Under each motor of a hexacopter, two clamps grip the arm's tube. This part joins their lower halves and takes the pull of the clamping screws. Datum: midway between the clamps, x along the arm.

- The clamp halves are 7 mm thick and 39 mm wide, centred at x = ±22.5, and lie on the part's upper face.
- Four M3 clamping screws pass through at x = ±22.5, y = ±16. Their 5.5 mm heads press on the underside with 1 kN each.
- Two M3 × 8 screws at x = ±22.5, y = 0 hold the halves to the part, so that the set can be offered up to the tube as one.
- It must keep the clamps square and 45 mm apart.
- Every gram at the arm's end counts.
- Room: 60 mm along the arm, 55 mm across.
- 900 a year, used outdoors.

The part is a frame more than a plate: material is needed at the screws and in two strips that keep the clamps apart. I rout it from 3 mm glass-epoxy laminate (FR-4). Phenolic laminate would save about 1.3 g, but it is the wrong stock for outdoors: it takes up roughly ten times as much water as glass-epoxy, and as it swells and dries under the screw heads, the clamps can lose their grip on the tube.

It is 52 mm long, ending flush with the clamps' outer faces, and 39 mm wide to match them. A 36 × 33 mm window takes out the middle, which carries little. In a plain 39 mm strip that would leave only 3 mm on each side, so the outline swells to 48 mm and leaves 7.5 mm at mid-length, narrowing to 3.3 mm beside the window's corners. Radii of 15 mm blend the swelling into the ends.

All six holes are 3.2 mm. Under each clamping head the pressure is 1,000 N / 15.7 mm² = 64 MPa. Whether the laminate keeps that tension over time still has to be tested.

CAD program (FreeCAD, mm):

```python
"""Lower motor plate, routed from glass-epoxy laminate (FR-4)."""

import math
import FreeCAD as App
import Part
from FreeCAD import Vector

MOUNT_T = 3  # the plates of a motor mount
M3_CLEAR = 3.2
CLAMP_SCREWS_ACROSS = 32
TIP_CLAMP_PITCH = 45
TIP_CLAMP_T = 7
MOUNT_W, MOUNT_SWELL_D, MOUNT_BLEND_R, MOUNT_CORNER_R = 39, 48, 15, 0.5
MOUNT_END = (TIP_CLAMP_PITCH + TIP_CLAMP_T) / 2
LOWER_WINDOW, LOWER_WINDOW_R = (36, 33), 3  # lightens the lower plate
TIP_CLAMP_XS = (-TIP_CLAMP_PITCH / 2, TIP_CLAMP_PITCH / 2)
TIP_SCREW_YS = (-CLAMP_SCREWS_ACROSS / 2, CLAMP_SCREWS_ACROSS / 2)
TIP_SCREWS = [(x, y) for x in TIP_CLAMP_XS for y in TIP_SCREW_YS]
MOUNT_SCREWS = TIP_SCREWS + [(x, 0) for x in TIP_CLAMP_XS]


def arc(x, y, r, start, end):
    """An arc round (x, y) between two angles in radians."""
    points = [Vector(x + r * math.cos(a), y + r * math.sin(a), 0) for a in (start, (start + end) / 2, end)]
    return Part.Arc(*points).toShape()


def mount_outline():
    """A strip that swells round the motor, x outward."""
    half_w = MOUNT_W / 2
    corner_x, corner_y = MOUNT_END - MOUNT_CORNER_R, half_w - MOUNT_CORNER_R
    # centre of the blend between the strip's side and the swell
    blend_y = half_w + MOUNT_BLEND_R
    blend_x = math.sqrt((MOUNT_SWELL_D / 2 + MOUNT_BLEND_R) ** 2 - blend_y**2)
    a = math.atan2(blend_y, blend_x)

    half = [
        Part.makeLine(Vector(MOUNT_END, -corner_y, 0), Vector(MOUNT_END, corner_y, 0)),
        arc(corner_x, corner_y, MOUNT_CORNER_R, 0, math.pi / 2),
        Part.makeLine(Vector(corner_x, half_w, 0), Vector(blend_x, half_w, 0)),
        arc(blend_x, blend_y, MOUNT_BLEND_R, 3 * math.pi / 2, math.pi + a),
        arc(0, 0, MOUNT_SWELL_D / 2, a, math.pi - a),
        arc(-blend_x, blend_y, MOUNT_BLEND_R, -a, -math.pi / 2),
        Part.makeLine(Vector(-blend_x, half_w, 0), Vector(-corner_x, half_w, 0)),
        arc(-corner_x, corner_y, MOUNT_CORNER_R, math.pi / 2, math.pi),
    ]
    other_half = [e.rotated(Vector(0, 0, 0), Vector(0, 0, 1), 180) for e in half]
    return Part.Face(Part.Wire(half + other_half))


plate = mount_outline().extrude(Vector(0, 0, MOUNT_T))

window = Part.makeBox(*LOWER_WINDOW, MOUNT_T, Vector(-LOWER_WINDOW[0] / 2, -LOWER_WINDOW[1] / 2, 0))
upright = [e for e in window.Edges if e.BoundBox.ZLength > MOUNT_T / 2]
window = window.makeFillet(LOWER_WINDOW_R, upright)

holes = [Part.makeCylinder(M3_CLEAR / 2, MOUNT_T + 2, Vector(x, y, -1)) for x, y in MOUNT_SCREWS]

result = plate.cut([window] + holes)
Part.show(result)
```
